Forty of these a year, four under each robot. They form the seats between a welded pedestal and the robot's cast feet.

Take the pedestal's 40 mm top plate as z = 0. The feet are 150 mm square, stand at the corners of a 524 mm square, and must rest at z = 10. An M24 screw goes down through the middle of each foot into the plate. At two opposite corners a hardened sleeve, 35 mm outside and 18 mm long, surrounds the screw with its lower end at z = 0; it locates the robot and must sit tight. Beside each seat the plate has a 50 mm hole, its centre 26 and 77 mm inward from the M24 screw along the sides of the square. An M20 screw with a 30 mm head goes down through it to the pedestal's foot, after the pads are on.

An emergency stop tilts the robot with 32.5 kN m. The top plate will be a millimetre or so out of flat after welding, yet the four seats have to lie in one plane.

The seats can only be true if they are cut after welding, so the pad is a weld-on blank with metal to spare. It is laser-cut from 12 mm S235, 120 mm square with 45 mm corner radii and a 30 mm hole. Once all four are welded on, one set-up takes 2 mm off their tops and leaves 10 mm.

In the same set-up each hole is bored to 34.97 mm with a small lead-in. The 35 mm sleeve then presses in with 0.03 mm, and 8 mm of it stands proud to centre the foot. All four are bored alike; where there is no sleeve, the screw simply has room.

At 120 mm the pad stays inside the 150 mm foot. It laps 7 mm over the 50 mm hole beside it, and the M20 screw's head passes its edge with 3 mm to spare. So the pad can't grow on that side, and its weld stops at the hole.

Tilting over the diagonal puts 32.5 / 0.741 = 44 kN on one pad. Its M24 screw, of class 8.8 and fully tightened, adds about 190 kN. On 11,700 mm² the 234 kN make 20 MPa, and S235 yields at 235, so the size is governed by location rather than by load.

The model, in build123d:

```python
"""Pedestal pad. The four pads are faced and bored together on the welded pedestal."""

from collections import namedtuple
from build123d import *

X, Y, Z = Vector(1, 0, 0), Vector(0, 1, 0), Vector(0, 0, 1)
LEAD_IN = 0.6
SEAT_DEPTH = 2
Seat = namedtuple("Seat", "floor way size height cored lead", defaults=[0, 0])
Fit = namedtuple("Fit", Seat._fields, defaults=[0, LEAD_IN])
GUIDE_SLEEVE = (25, 35, 18)
PAD = (120, 10)
PAD_SEATS = [Seat((0, 0, PAD[1]), Z, (PAD[0] + 10, PAD[0] + 10, 12), SEAT_DEPTH), Fit((0, 0, -0.5), Z, GUIDE_SLEEVE[1] - 0.03, PAD[1] + 0.5, 28)]


def at(x=0, y=0, z=0, up=Z, along=None):
    """A frame at a point, with its z toward up."""
    return Location(Plane((x, y, z), x_dir=along or (Y if abs(up.X) > 0.99 else X), z_dir=up))


def both(value):
    return -value, value


def outline(corners, plane=Plane.XY):
    """A polygon through (x, y) or (x, y, corner radius)."""
    area = sum(a[0] * b[1] - a[1] * b[0] for a, b in zip(corners, [*corners[1:], corners[0]]))
    with BuildSketch(plane) as sketch:
        Polygon(*[c[:2] for c in corners[::1 if area > 0 else -1]], align=None)
        for corner in corners:
            if len(corner) > 2:
                fillet(sketch.vertices().sort_by_distance((*corner[:2], 0))[0], corner[2])
    return sketch.sketch


def oblong(x0, x1, y0, y1, radius=0):
    return [(x, y, radius) if radius else (x, y) for x, y in ((x0, y0), (x1, y0), (x1, y1), (x0, y1))]


def centred(length, width, radius=0):
    return oblong(*both(length / 2), *both(width / 2), radius)


def prism(corners, height, place=Location(), mode=Mode.ADD):
    extrude(outline(corners, Plane(place)), height, mode=mode)


def drum(diameter, height, place=Location(), top=None, mode=Mode.ADD):
    """A cylinder that stands on a place, or a cone if its top differs."""
    standing = (Align.CENTER, Align.CENTER, Align.MIN)
    with Locations(place):
        if top is None:
            Cylinder(diameter / 2, height, align=standing, mode=mode)
        else:
            Cone(diameter / 2, top / 2, height, align=standing, mode=mode)


def bore(diameter, height, place=Location()):
    drum(diameter, height, place, mode=Mode.SUBTRACT)


def machine(seats):
    for seat in seats:
        place = at(*seat.floor, up=seat.way)
        if isinstance(seat.size, tuple):
            prism(centred(*seat.size), seat.height, place, Mode.SUBTRACT)
        else:
            bore(seat.size, seat.height, place)
        if seat.lead:
            drum(seat.size - 2 * seat.lead, 3 * seat.lead, place * Pos(0, 0, seat.height - 2 * seat.lead), seat.size + 4 * seat.lead, Mode.SUBTRACT)


def pedestal_pad_blank():
    with BuildPart() as blank:
        prism(centred(PAD[0], PAD[0], 45), PAD[1] + SEAT_DEPTH)
        bore(30, PAD[1] + SEAT_DEPTH)
    return blank.part


with BuildPart() as piece:
    add(pedestal_pad_blank())
    machine(PAD_SEATS)

result = piece.part
```
